This tube encloses the screw and rod of a linear actuator in a combat robot and carries the bush that guides the rod. Measured from its seat in the rear housing, the housing's bore is 28.68 in diameter and 30 deep. The guide bush has a body 26.25 in diameter that fills the last 28.8 mm, and its flange bears at 275 mm. A ball nut, 25.5 in diameter, slides inside without touching and stops against the bush. If a limit switch fails, it pushes the bush forward with up to 6,230 N. Walls stand 19 and 24 mm from the axis. Both ends are to be joined without screws. It works indoors among flying debris; two are needed a year.

Sawn lengths of drawn 6061 tube, 28.575 mm outside with a 1.245 mm wall (1 1/8 x 0.049 in), need almost no work. The tube enters the housing with 0.1 mm of room for retaining compound, and its 26.09 mm bore gives the nut 0.29 mm all round. A 1.3 mm wall is not a stock size: it would have to be bored from thicker tube over the whole length, and would leave the nut only 0.24 mm. Drawn tube can be 0.1 mm oversize, which would fill the housing's bore, so such an end is eased with emery cloth until it enters freely.

- Only the front end is machined. It is bored to 26.3 mm over 29.8 mm, so the bush sits true to the tube and its end does not touch the step.
- That leaves a 1.14 mm wall, the weakest section. In the worst case it carries 6,230 / 98 mm² = 64 MPa, far below the alloy's yield.
- The bond round the bush has about 2,400 mm² and then sees 2.6 MPa; the one in the housing is larger.
- The length is 275 mm, so the bush's flange closes the end.

A thicker wall would only add mass, as the screw's push passes through the tube only when the nut stands against the bush, and the wall has strength to spare then.

The part in OpenSCAD (millimetres):

```openscad
// Outer tube, along z. Its rear end, on the seat in the housing, is at z = 47; the brief measures from there.

$fn = 96;
eps = 0.01;

shaft_y = 508;
shaft_z = 40.5;
swing = 84;
crank = 69;
crank_rest = 28;
function crank_pin(a) = [shaft_y - crank * sin(a), shaft_z + crank * cos(a)];
trunnion = [111, 65];
eye_z = norm(crank_pin(crank_rest) - trunnion);
travel = norm(crank_pin(crank_rest - swing) - trunnion) - eye_z;  // of the rod, from fully drawn in to the ball nut against the guide bush
tube_seat_z = 47;
// drawn tube, 1 1/8 x 0.049 in
sleeve_d = 28.575;
sleeve_wall = 1.245;
nose_front = 329;
nose_flange = 7;
nut_front = 205;
nose_seat = 26.3;

nose_rear = round((nut_front + travel + 0.2) * 10) / 10;
sleeve_end = nose_front - nose_flange;

module bore(d, start, end) {
    translate([0, 0, start])
        cylinder(d = d, h = end - start);
}

module outer_tube() {
    difference() {
        translate([0, 0, tube_seat_z])
            cylinder(d = sleeve_d, h = sleeve_end - tube_seat_z);
        bore(sleeve_d - 2 * sleeve_wall, tube_seat_z - eps, sleeve_end + eps);
        bore(nose_seat, nose_rear - 1, sleeve_end + eps);
    }
}

outer_tube();
```
